Position feedback in a micro servo depends on this contact. It travels under a plastic slider and joins two printed tracks on the board below.

Take heights from the board and lengths from the slider's middle. The slider's flat underside is at 0.65 mm and ends at ±2.3 mm. An oblong stud, 1.3 mm across the travel and 0.45 mm along it, projects down at +1.8 mm. A skid 0.4 mm wide hangs on the centreline from -1.6 to +0.4 mm; stay off it. The tracks' tops are at 0.05 mm. Each track is 1.0 mm wide, centred 0.85 mm either side of the centreline. Contact must fall at -1.85 mm.

The stroke is 9.1 mm in 0.1 s, with vibration. Each track wants about 0.1 N: more wears the ink and brakes the motor. The air may be damp. Make 100,000 a year.

Light, steady force over a 0.5 mm drop calls for long, thin springs. The part is stamped from 0.08 mm phosphor bronze and plated gold on nickel, so that damp doesn't raise its contact resistance.

Each track gets two fingers, 0.35 mm wide and 0.1 mm apart. If vibration lifts one, the other still reads. They start at +1.25 mm, slope down at 10° for about 3 mm and touch on a rounded knee at -1.85 mm, with the tips turned up so that they slide both ways.

A finger's rate is 3EI/L³, about 0.17 N/mm. Formed 0.26 mm lower than it sits, it presses with about 0.045 N, so 0.09 N on each track.

The base is 2.5 mm wide with a 1.4 x 0.55 mm slot, 0.1 mm larger than the stud each way; the oblong shape lines it up roughly, but with that play it could still turn nearly 7°, and the inner fingers would meet the skid. So a jig holds the fingers straight while a hot tip melts the stud's end into a 1.7 x 0.8 mm head, which clamps the base flat against the slider. The inner fingers stay 0.25 mm off the skid.

The part in FreeCAD (millimetres):

```python
"""Wiper."""

import math
import FreeCAD as App
import Part
from FreeCAD import Vector

SLIDER_L = 4.6
FOOT_Z = 0.65  # underside of the slider
STUD_Y = 1.8
STUD = (1.3, 0.45)
WIPER_T, WIPER_BASE, WIPER_SLOT = 0.08, (1.25, SLIDER_L / 2), (STUD[0] + 0.1, STUD[1] + 0.1)
FINGER_W, FINGER_GAP, FINGER_ROOT, FINGER_TIP, FINGER_R = 0.35, 0.1, 0.1, 0.15, 0.25
FINGER_SLOPE = 10
FINGER_KNEE = 40
TRACK_T = 0.05
TRACK_X = 0.85
FINGER_XS = [side * TRACK_X + k * (FINGER_W + FINGER_GAP) / 2 for side in (-1, 1) for k in (-1, 1)]
WIPER_W = FINGER_XS[-1] - FINGER_XS[0] + FINGER_W


def finger_run():
    """Length of a finger's straight slope, so that its knee rests on the track."""
    slope = math.radians(FINGER_SLOPE)
    return (FOOT_Z - WIPER_T - TRACK_T - (2 * FINGER_R + WIPER_T) * (1 - math.cos(slope))) / math.sin(slope)


def bent_strip(start, heading, thickness, moves):
    """Side view of a strip from its middle line: moves are straight lengths, or (inner radius, degrees to the left)."""
    at, sides = Vector(0, *start), ([], [])
    way = lambda degrees: Vector(0, math.cos(math.radians(degrees)), math.sin(math.radians(degrees)))
    edge = lambda point, degrees, side: point + way(degrees + 90) * (thickness / 2 - side * thickness)
    for move in moves:
        if isinstance(move, tuple):
            radius, turn = math.copysign(move[0] + thickness / 2, move[1]), move[1]
            centre = at + way(heading + 90) * radius
            stations = [(centre - way(a + 90) * radius, a) for a in (heading, heading + turn / 2, heading + turn)]
        else:
            stations = [(at, heading), (at + way(heading) * move, heading)]
        for side in (0, 1):
            sides[side].append([edge(*station, side) for station in stations])
        at, heading = stations[-1]
    outline = sides[0] + [[sides[0][-1][-1], sides[1][-1][-1]]]
    outline += [points[::-1] for points in reversed(sides[1])]
    outline += [[sides[1][0][0], sides[0][0][0]]]
    edges = [(Part.Arc if len(points) == 3 else Part.LineSegment)(*points).toShape() for points in outline]
    return Part.Face(Part.Wire(edges))


def slot(length, width, height, centre):
    """Upright slot with round ends, long in X, from the centre of its bottom."""
    r = width / 2
    c = length / 2 - r
    edges = [
        Part.LineSegment(Vector(-c, -r, 0), Vector(c, -r, 0)).toShape(),
        Part.Arc(Vector(c, -r, 0), Vector(c + r, 0, 0), Vector(c, r, 0)).toShape(),
        Part.LineSegment(Vector(c, r, 0), Vector(-c, r, 0)).toShape(),
        Part.Arc(Vector(-c, r, 0), Vector(-c - r, 0, 0), Vector(-c, -r, 0)).toShape(),
    ]
    return Part.Face(Part.Wire(edges)).extrude(Vector(0, 0, height)).translated(centre)


base = Part.makeBox(WIPER_W, WIPER_BASE[1] - WIPER_BASE[0], WIPER_T,
                    Vector(-WIPER_W / 2, WIPER_BASE[0], FOOT_Z - WIPER_T))
base = base.cut(slot(*WIPER_SLOT, 3 * WIPER_T, Vector(0, STUD_Y, FOOT_Z - 2 * WIPER_T)))

# Four fingers, two on each track
moves = [FINGER_ROOT, (FINGER_R, FINGER_SLOPE), finger_run(), (FINGER_R, -FINGER_KNEE), FINGER_TIP]
strip = bent_strip((WIPER_BASE[0], FOOT_Z - WIPER_T / 2), 180, WIPER_T, moves)
finger = strip.extrude(Vector(FINGER_W, 0, 0))
fingers = [finger.translated(Vector(x - FINGER_W / 2, 0, 0)) for x in FINGER_XS]

result = base.multiFuse(fingers).removeSplitter()
Part.show(result)
```
